- Keeps coolant mist and dust (IP54) out of a small battery room in a cast iron base.
- It lies between a milled face and a flat steel cover of 244 × 132 mm with 8 mm corners.
- Measured from the common centre, the opening to be sealed is 196 × 88 mm with 12 mm corners.
- Six M5 screws pass through: four on a 224 × 112 mm rectangle and two at ±56 mm on the short centre line. Each runs in a steel ring, 8 mm outside and 2 mm high, which sets the gap.
- The cover is opened every few years and closed again with the same seal.
- Needed: 300 a year.

The gap is fixed at 2 mm by the steel rings, so the seal must fill it with a light, even pressure and spring back when the cover is opened. Closed-cell foam does that. It is of NBR, which withstands oil: most coolants carry mineral oil, in which EPDM, a common rubber for such seals, swells and goes soft. A 3 mm sheet is squeezed by a third.

The outline follows the cover, and the window follows the opening, so nothing hangs into the room. That leaves a band 24 mm wide at the ends and 22 mm along the sides. The six holes are 8 mm, the size of the rings, so the foam holds the rings in place while the cover is offered up. At least 6 mm of foam remains outside each hole and 8 mm inside it.

A steel-rule die cuts outline, window and holes in one stroke. The die is cheap enough for 300 a year.

CAD program (build123d, mm):

```python
"""Battery gasket."""

import math
from typing import NamedTuple
from build123d import *

STOCK = 3
LEAD_IN = 0.6  # chamfer at the mouth of every seat
PITCH = {3: 0.5, 4: 0.7, 5: 0.8, 6: 1, 8: 1.25, 10: 1.5, 12: 1.75, 16: 2}
CLEARANCE = {3: 3.4, 4: 4.5, 5: 5.5, 6: 6.6, 8: 9, 10: 11, 12: 13.5, 16: 17.5}
WASHER = {5: (5.7, 9, 1), 6: (6.4, 12, 1.6), 8: (8.4, 16, 1.6), 10: (10.5, 20, 2)}  # a bonded seal for M5; ISO 7089, 300 HV, for the others
DRILL_POINT = 140


def corners(width, height):
    return tuple((sx * width / 2, sy * height / 2) for sx in (-1, 1) for sy in (-1, 1))


class Screws(NamedTuple):
    size: int
    length: int
    spots: tuple
    grip: float  # from the seat of the head or washer to the face that is tapped
    washers: bool = False

    @property
    def head(self):
        return self.grip + (WASHER[self.size][2] if self.washers else 0)


COVER_SHEET, GASKET_SHEET, GASKET = 4, 3, 2  # the foam is squeezed by a third, down to the spacers
SPACER = {4: (4.3, 7), 5: (5.3, 8), 6: (6.4, 10)}
BATTERY_SCREWS = Screws(5, 12, [*corners(224, 112), (0, -56), (0, 56)], COVER_SHEET + GASKET)
BATTERY_WINDOW = (196, 88)
BATTERY_COVER = (244, 132)
BOARD_HOLES = corners(90, 54)
STANDOFF = (4.2, 12)


def outline(points, plane=Plane.XY):
    """A closed polygon; a third number rounds that corner."""
    with BuildSketch() as sketch:
        with BuildLine():
            Polyline([p[:2] for p in points], close=True)
        make_face()
        for x, y, radius in (p for p in points if len(p) > 2):
            fillet(sketch.vertices().sort_by_distance((x, y, 0))[0], radius)
    return plane * sketch.sketch


def discs(diameter, plane=Plane.XY, spots=((0, 0),)):
    with BuildSketch() as sketch:
        with Locations(*spots):
            Circle(diameter / 2)
    return plane * sketch.sketch


def panel(width, height, radius, plane=Plane.XY, at=(0, 0)):
    """A rectangle with round corners; an oval where the radius is half the height."""
    with BuildSketch() as sketch:
        with Locations(at):
            if radius == height / 2:
                SlotOverall(width, height)
            elif radius:
                RectangleRounded(width, height, radius)
            else:
                Rectangle(width, height)
    return plane * sketch.sketch


def turn(points, plane=Plane.XY, mode=Mode.ADD, angle=360):
    """Revolves a profile of (radius, height) about the plane's normal."""
    revolve(outline(points, Plane(plane.origin, x_dir=plane.x_dir, z_dir=-plane.y_dir)), Axis(plane.origin, plane.z_dir), angle, mode=mode)


def raise_from(sketch, plane, start, end, mode=Mode.ADD, draft=0):
    """Extrudes a flat sketch from one height over a plane to another."""
    way = plane.z_dir if end > start else -plane.z_dir
    for face in (plane.offset(start) * sketch).faces():
        extrude(face if face.normal_at().dot(way) > 0 else -face, abs(end - start), dir=way, taper=draft, mode=mode)


class Seat(NamedTuple):
    """A round cut whose floor lies in a plane.

    kind: face (open), bore (cored), pocket (from solid), spigot (round a boss), rim (beside a cored hole), groove (round a spigot),
    scallop (behind a flange, from outside).
    """
    plane: Plane
    diameter: float
    height: float
    inside: float = 0
    kind: str = "face"
    fit: bool = False


class Flat(NamedTuple):
    """An oblong face, milled down to a plane."""
    plane: Plane
    width: float
    length: float
    height: float = STOCK + 1
    cutter: int = 20


class Holes(NamedTuple):
    """kind: drill, tap, ream, or spot (a flat-bottomed cut down to the plane)."""
    plane: Plane
    spots: list
    diameter: float
    depth: float
    kind: str = "drill"
    above: float = 0
    through: float = 0  # how far the drill runs, where that is set
    pitch: float = 0

    @property
    def lead(self):
        return self.pitch or PITCH[self.diameter]

    @property
    def drill(self):
        return {"tap": lambda: round(self.diameter - self.lead + 0.01, 1),
                "ream": lambda: self.diameter - (0.2 if self.diameter <= 13 else 0.25)}.get(self.kind, lambda: self.diameter)()

    @property
    def drilled(self):
        return self.through or self.depth + {"tap": lambda: 2 * self.lead, "ream": lambda: 1}.get(self.kind, lambda: 0)()

    def profile(self):
        r, core, top = self.diameter / 2, self.drill / 2, self.above + 0.01
        if self.kind == "spot":
            return [(0, 0), (r, 0), (r, top), (0, top)]
        step = [(core, -self.depth), (r, -self.depth)] if core < r else []
        return list(dict.fromkeys([(0, -self.drilled - core / math.tan(math.radians(DRILL_POINT / 2))), (core, -self.drilled), *step, (r, top), (0, top)]))


def machine(cuts):
    """Takes the machined features off the piece that is being built."""
    for cut in cuts:
        if isinstance(cut, Flat):
            raise_from(panel(cut.width, cut.length, cut.cutter / 2 if cut.cutter < min(cut.width, cut.length) else cut.length / 2), cut.plane, 0,
                       cut.height, Mode.SUBTRACT)
        elif isinstance(cut, Seat):
            r, ri, h = cut.diameter / 2, cut.inside / 2, cut.height
            wall = [(r, h - LEAD_IN), (r + LEAD_IN, h)] if cut.fit and cut.kind != "spigot" else [(r, h)]
            boss = [(ri - LEAD_IN, h), (ri, h - LEAD_IN)] if cut.kind == "spigot" else [(ri, h)]
            turn([(ri, 0), (r, 0), *wall, *boss], cut.plane, Mode.SUBTRACT)
        else:
            hole = Solid.revolve(outline(cut.profile(), Plane.XZ).face(), 360, Axis.Z)
            add([cut.plane.location * Pos(*spot) * hole for spot in cut.spots], mode=Mode.SUBTRACT)


class Blank(NamedTuple):
    """A flat piece: its outline, thickness, cut holes as (diameter, spots), windows, what is drilled afterwards, and engraved lines."""
    rim: Sketch
    thickness: float
    holes: list
    windows: list = []
    drilled: list = []
    ticks: list = []


def through(thickness, spots, size, kind="tap", pitch=0):
    return Holes(Plane.XY.offset(thickness), spots, size, thickness + 3, kind, through=thickness + 6, pitch=pitch)


def cleared(screws):
    return CLEARANCE[screws.size], screws.spots


def spaced(screws):
    return SPACER[screws.size][1], screws.spots


BATTERY_PLATE = Blank(panel(*BATTERY_COVER, 8), COVER_SHEET, [cleared(BATTERY_SCREWS)], [], [through(COVER_SHEET, BOARD_HOLES, STANDOFF[0], "drill")])
BATTERY_GASKET = Blank(BATTERY_PLATE.rim, GASKET_SHEET, [spaced(BATTERY_SCREWS)], [panel(*BATTERY_WINDOW, 12)])
blank = BATTERY_GASKET  # closed-cell NBR foam, which withstands the oil in coolant

with BuildPart() as piece:
    raise_from(blank.rim, Plane.XY, 0, blank.thickness)
    for cutout in [discs(d, spots=spots) for d, spots in blank.holes] + blank.windows:
        raise_from(cutout, Plane.XY, 0, blank.thickness, Mode.SUBTRACT)
    for (x, start), (_, end) in blank.ticks:
        raise_from(panel(0.2, abs(end - start), 0, at=(x, (start + end) / 2)), Plane.XY, blank.thickness - 0.3, blank.thickness, Mode.SUBTRACT)
    machine(blank.drilled)

result = piece.part
```
